- The elastic element of a jaw coupling: it passes torque from a motor hub to a pump hub and softens shocks. One per unit, 300 units a year.
- Datum: the lower hub's face, on the vertical shaft axis.
- The upper hub's face is at 20, give or take the stack's tolerance.
- Each hub has three jaws, 18 long, 86 across outside and 46 inside. Interleaved, they leave six parallel slots 16 wide, 60° apart.
- The upper jaws drop in unseen when the motor is lowered; a chamfer of 1 round the jaws' ends leads them in.
- Worst torque is 56 Nm at 1450 rpm, always in one direction.
- It must not press the pump's shaft endwise.
- Surroundings: mineral oil mist, 5 to 60 °C.
- Money for moulds is short.

Six legs fill the six slots, 16 wide without play, so the jaws cannot knock when the load changes. Three of them work at a time: 56 / (3 × 0.033) = 566 N each, on about 19.5 x 15 mm of jaw contact, or 1.9 MPa. Polyurethane of 92 Shore A takes that and withstands mineral oil.

A ring of 44 outside and 28 inside joins the legs and clears the jaws by 1 a side. The legs end at 85, just inside the jaws' outer diameter.

The body is 18 thick in a gap of 20. Six pips on the upper side, 1.6 high, bring it to 19.6. If tolerances close the gap, these small pips give way long before the legs would, so little thrust reaches the pump.

The shape is straight along the axis and the pips taper from 4 to 3, so a simple two-plate mould releases it.

The model, in CadQuery:

```python
"""Spider."""

import cadquery as cq

COUPLING_D = 86
JAWS = 3
SPIDER_D, SPIDER_RING_D, SPIDER_BORE, SPIDER_LEG_W, SPIDER_T, SPIDER_R = 85, 44, 28, 16, 18, 1
PIP_PCD, PIP_D, PIP_TIP_D, PIP_H = 66, 4, 3, 1.6  # the spider's soft pips take up the gap's tolerance and keep thrust off the pump

legs = (
    cq.Workplane("XY")
    .polarArray(COUPLING_D / 4, 90 / JAWS, 360, 2 * JAWS)
    .box(COUPLING_D / 2, SPIDER_LEG_W, SPIDER_T, centered=(True, True, False))
)

star = (
    cq.Workplane("XY")
    .circle(SPIDER_RING_D / 2)
    .extrude(SPIDER_T)
    .union(legs)
    .intersect(cq.Workplane("XY").circle(SPIDER_D / 2).extrude(SPIDER_T))
    .edges("|Z")
    .filter(lambda e: abs(e.Center().y) > SPIDER_R)
    .fillet(SPIDER_R)
    .cut(cq.Workplane("XY").circle(SPIDER_BORE / 2).extrude(SPIDER_T))
)

pip = cq.Solid.makeCone(PIP_D / 2, PIP_TIP_D / 2, PIP_H, pnt=cq.Vector(0, 0, SPIDER_T))
pips = (
    cq.Workplane("XY")
    .polarArray(PIP_PCD / 2, 90 / JAWS, 360, 2 * JAWS)
    .eachpoint(lambda loc: pip.moved(loc))
)

result = star.union(pips)
```
